- Joins the screwed-in barrel of a sealant gun to its frame. Users unscrew the barrel by hand, and this piece must not turn with it.
- Datum: the front face of a flat ring on the frame, 46 mm outside and 23 mm inside.
- A hexagonal spigot stands 3.6 mm out of the ring: as cast, 19.87 mm across flats at the ring, tapering to 19.68 mm at its end, corners rounded to 1.5 mm.
- From the front, a washer 44 mm across clamps the piece against the ring with about 5.4 kN. It must never rest on the spigot.
- The barrel's end carries a collar 52.3 mm across and 20 mm long. Its M56 × 3 thread runs from 5.5 to 18.5 mm from the end.
- The barrel pulls forward with up to 1,950 N.
- Sealant and wet hands; 50,000 a year.

The clamp and the barrel's pull both go through the floor, so that is where the cap is sized. At 4 mm the floor stands 0.4 mm proud of the spigot, and the washer always clamps it. The clamp presses with 5,400 / 1,170 = 4.6 MPa, which is mild for nylon. The barrel's pull bends the floor between washer and wall with about 23 MPa.

The material is PA6-GF30, moulded with 0.6° draft. A hexagonal opening in the floor fits the spigot and takes the torque.

Inside, the first 5 mm are plain, 52.7 mm across, to take the collar's end. The M56 × 3 thread follows, out to the mouth. It is cut after moulding, so the mould pulls straight.

Outside, the cap is 65 mm across and 24.5 mm long, which covers the whole collar thread. Six broad ribs, 1 mm high, run along the pull and give wet hands a hold. Between them 3.5 mm of wall is left over the thread at the mouth.

CAD program (FreeCAD, mm):

```python
"""Rear cap."""

from math import cos, radians, sin, tan

import FreeCAD as App
import Part
from FreeCAD import Vector


def tand(angle):
    return tan(radians(angle))


MOULD_DRAFT = 0.6
SPIGOT_AF = 20
SPIGOT_R = 1.5
CAP_THREAD = 56
CAP_BORE = 52.7
CAP_PLAIN = 5
CAP_RIBS = 6
RIB_H = 1
REAR_CAP_TURN = 20
REAR_CAP = dict(d=65, length=24.5, floor=4, hole=SPIGOT_AF - 1, land=47, band=2)

ORIGIN = Vector(0, 0, 0)
X_AXIS = Vector(1, 0, 0)
Z_AXIS = Vector(0, 0, 1)


def outline(*corners):
    """A face through corners (u, v) or (u, v, radius)."""
    points = [Vector(c[0], c[1], 0) for c in corners]
    starts, ends, arcs = [], [], []
    for i, corner in enumerate(corners):
        point = points[i]
        start, end, arc = point, point, None
        if len(corner) > 2:
            radius = corner[2]
            back = (points[i - 1] - point).normalize()
            ahead = (points[(i + 1) % len(points)] - point).normalize()
            half = back.getAngle(ahead) / 2
            middle = (back + ahead).normalize()
            start = point + back * (radius / tan(half))
            end = point + ahead * (radius / tan(half))
            arc = Part.Arc(start, point + middle * (radius / sin(half) - radius), end)
        starts.append(start)
        ends.append(end)
        arcs.append(arc)

    edges = []
    for i, arc in enumerate(arcs):
        edges.append(Part.LineSegment(ends[i - 1], starts[i]).toShape())
        if arc:
            edges.append(arc.toShape())
    return Part.Face(Part.Wire(edges))


def turned(*corners):
    """A body of revolution from the corners of its half section."""
    return outline(*corners).rotated(ORIGIN, X_AXIS, 90).revolve(ORIGIN, Z_AXIS, 360)


def hexagon(flats, corner, turn=0):
    r = flats / 2 / cos(radians(30))
    angles = [radians(turn + i * 60) for i in range(6)]
    return outline(*[(r * cos(a), r * sin(a), corner) for a in angles])


def cap_moulding(d, length, floor, hole, land, band):
    """z = 0 is the closed end. Broad ribs run round that end, from its flat land, and stop short of the mouth by band."""
    r, parting, slope, spread = d / 2, length - band, tand(MOULD_DRAFT), d * tand(90 / CAP_RIBS)
    foot, mouth = r - parting * slope, CAP_BORE / 2 + (length - floor) * slope

    # the wedge leans towards the axis, which gives both flanks of the rib their draft
    lean = slope / sin(radians(90 / CAP_RIBS))
    tip = parting * lean
    wedge = outline((tip, 0), (tip + d, -spread), (tip + d, spread)).extrude(
        Vector(-length * lean, 0, length)
    )
    rib = turned(
        (land / 2, 0), (foot, 0, 3.5), (r, parting), (r - 1.5 * RIB_H, length - 0.3), (r - 2.5, 2.5), (land / 2, 2.5)
    ).common(wedge)

    cap = turned(
        (hole / 2 + floor * slope, 0), (land / 2, 0), (land / 2 + 1, 0.7), (foot - RIB_H, 0.7, 3), (r - RIB_H, parting),
        (r - RIB_H - band * slope, length, 0.5), (CAP_THREAD / 2, length), (mouth, length - 1), (CAP_BORE / 2, floor, 0.8), (hole / 2, floor)
    )
    for i in range(CAP_RIBS):
        cap = cap.fuse(rib.rotated(ORIGIN, Z_AXIS, i * 360 / CAP_RIBS))
    return cap.removeSplitter()


def rear_cap_moulding():
    floor = REAR_CAP["floor"]
    flare = floor * tand(MOULD_DRAFT)
    turn = 30 - REAR_CAP_TURN
    outer = hexagon(SPIGOT_AF + 2 * flare, SPIGOT_R + flare, turn)
    inner = hexagon(SPIGOT_AF, SPIGOT_R, turn).translated(Vector(0, 0, floor))
    socket = Part.makeLoft([outer.OuterWire, inner.OuterWire], True, True)  # sits on the frame's spigot
    return cap_moulding(**REAR_CAP).cut(socket)


moulding = rear_cap_moulding()
sizes = REAR_CAP

thread = Part.makeCylinder(CAP_THREAD / 2, sizes["length"], Vector(0, 0, sizes["floor"] + CAP_PLAIN))

result = moulding.cut(thread).removeSplitter()
Part.show(result)
```
